In a drinks machine, cups are filled in a recess under powder, ice and syrup outlets. This part closes the recess at the back and overhead.

- Datum: x from the machine's centre, y backward, z up from the floor, in mm.
- Side walls' inner faces: x = -248.5 and 328.5. Housing floor: z = 943. The part is welded to these walls and the floor. Front door's inner face: y = 151.5; the door is hinged.
- Overhead face, on which the units rest: z = 1195. Rear face: y = 320.
- Seven 34 mm sleeves at y = 190, x = -208 to 200, 68 apart.
- Ice outlet, 54 mm, at (20, 262), with M4 screws 45 to each side; 33 N when full.
- Syrup outlet, 48 mm, at (180, 255), hung by a flange.
- A hand must get in from behind to wipe, within x = 100 to 320, z = 960 to 1175; a cover closes this on two M4 weld studs.
- Wet, sugary, cleaned daily; 200 a year.

Syrup and daily cleaning rule out a painted surface that cups and cloths would wear, so this is 304 stainless, passivated. One sheet, laser cut and folded once, makes both back and ceiling. The bend has a 2 mm inside radius, so there is no seam where splashes collect.

The ceiling spans 577 mm and carries the ice outlet near its middle. At the weakest line, through the ice hole and a sleeve hole, about 91 mm of width is left. In 2 mm sheet the stress is 4700 / 61 = 77 MPa, without counting the back wall's help.

The ceiling ends at y = 152.5, 1 mm behind the front door's inner face. If it ran right up to that face, paint or a slightly long sheet would keep the door from shutting.

The outlet holes are 56 mm for ice and 48.5 mm for syrup, so both units drop in from above. The hand hole is 180 x 185 mm with 20 mm corners. The laser leaves its edges square, and they would cut a hand or wrist: both are rounded to 0.5 mm before the part is welded in. Beside it are two 4.2 mm holes that locate the cover's studs.

The part in build123d (millimetres):

```python
"""Topping liner."""

from types import SimpleNamespace
from build123d import *

SHEET, PANEL, PLATE = 1.5, 2, 3  # the housing's walls; this sheet; the housing's floor
TOP = 940
TOPPING = SimpleNamespace(x0=-250, x1=330, y0=150, y1=475, top=1703, screws=[(x, y) for x in (-215, 295) for y in (345, 440)], ports=[(-160, 400), (20, 400), (80, 400)])
BASE = TOP + PLATE  # where the housings' walls begin
RECESS_BACK = 320
RECESS_TOP = 1195
FRONT_PLAY = 1  # from the front door to the ceiling's edge
CANISTER_X = [-208 + 68 * k for k in range(7)]
SPOUT_Y = 190
DROP_TUBE_D = 30
SLEEVE_HOLE = DROP_TUBE_D + 4  # a silicone sleeve holds each drop tube, which pulls out upward for washing
ICE_AT, NOZZLE_AT, ICE_HOLES = (20, 262), (180, 255), (-45, 45)
NOZZLE_D = 48
SERVICE_X, SERVICE_Z, SERVICE_LAP = (120, 300), (975, 1160), 24  # the hand hole in the back of the recess
SERVICE_EDGE = 0.5  # the radius of its edges, which would cut a hand if left square
CLEAR = {2: 2.4, 2.5: 2.9, 3: 3.4, 4: 4.5, 5: 5.5, 6: 6.6, 8: 9}
CUT, CENTRE = Mode.SUBTRACT, [(0, 0)]


def across(axis, at):
    return {"x": Plane.YZ, "y": Plane.ZX, "z": Plane.XY}[axis].offset(at)


def spot(axis, point):
    return (point[1], point[0]) if axis == "y" else (point[0], point[1])


def outline(axis, at, points):
    """A polygon; a third number at a point is the radius of that corner."""
    with BuildSketch(across(axis, at)) as sketch:
        corners = [spot(axis, p) for p in points]
        turn = sum(a[0] * b[1] - a[1] * b[0] for a, b in zip(corners, corners[1:] + corners[:1]))
        Polygon(*corners[::1 if turn > 0 else -1], align=None)
        for p in points:
            if len(p) > 2 and p[2]:
                fillet(sketch.vertices().sort_by_distance((*spot(axis, p), 0))[0], p[2])
    return sketch.sketch


def rect(axis, at, u0, u1, v0, v1, r=0):
    return outline(axis, at, [(u0, v0, r), (u1, v0, r), (u1, v1, r), (u0, v1, r)])


def discs(axis, at, d, places=CENTRE, bore=0):
    with BuildSketch(across(axis, at)) as sketch:
        with Locations(*[spot(axis, p) for p in places]):
            Circle(d / 2)
            if bore:
                Circle(bore / 2, mode=CUT)
    return sketch.sketch


def folded(axis, at, points, t, r=None):
    """The section of a strip, t thick and bent at right angles with the inside radius r; points follow its outside, turning left."""
    r, line = r or t, [Vector(*p) for p in points]
    lefts = [Vector(0, 0, 1).cross(b - a).normalized() for a, b in zip(line, line[1:])]
    shifts = [lefts[0], *(a + b for a, b in zip(lefts, lefts[1:])), lefts[-1]]
    bent = [0, *[1] * (len(line) - 2), 0]
    outer = [(p.X, p.Y, b * (r + t)) for p, b in zip(line, bent)]
    inner = [(p.X + s.X * t, p.Y + s.Y * t, b * r) for p, s, b in zip(line, shifts, bent)]
    return outline(axis, at, outer + inner[::-1])


def service_studs():
    return [(x, sum(SERVICE_Z) / 2) for x in (SERVICE_X[0] - SERVICE_LAP / 2, SERVICE_X[1] + SERVICE_LAP / 2)]


def liner(unit, back, top):
    """The back wall and ceiling of a recess."""
    extrude(folded("x", unit.x0 + SHEET, [(back, BASE), (back, top), (unit.y0 + SHEET + FRONT_PLAY, top)], PANEL), unit.x1 - unit.x0 - 2 * SHEET)


def outlet_screws():
    return [(ICE_AT[0] + dx, ICE_AT[1]) for dx in ICE_HOLES]


with BuildPart() as sheet:
    liner(TOPPING, RECESS_BACK, RECESS_TOP)
    for d, places in ((SLEEVE_HOLE, [(x, SPOUT_Y) for x in CANISTER_X]), (56, [ICE_AT]), (NOZZLE_D + 0.5, [NOZZLE_AT]), (CLEAR[4], outlet_screws())):
        extrude(discs("z", RECESS_TOP - PANEL, d, places), PANEL, mode=CUT)
    extrude(rect("y", RECESS_BACK - PANEL, *SERVICE_X, *SERVICE_Z, 20), PANEL, mode=CUT)
    fillet([e for face in sheet.faces().filter_by(Axis.Y) for hole in face.inner_wires() for e in hole.edges()], SERVICE_EDGE)  # the back wall has no other hole yet
    extrude(discs("y", RECESS_BACK - PANEL, 4.2, service_studs()), PANEL, mode=CUT)

result = sheet.part
```
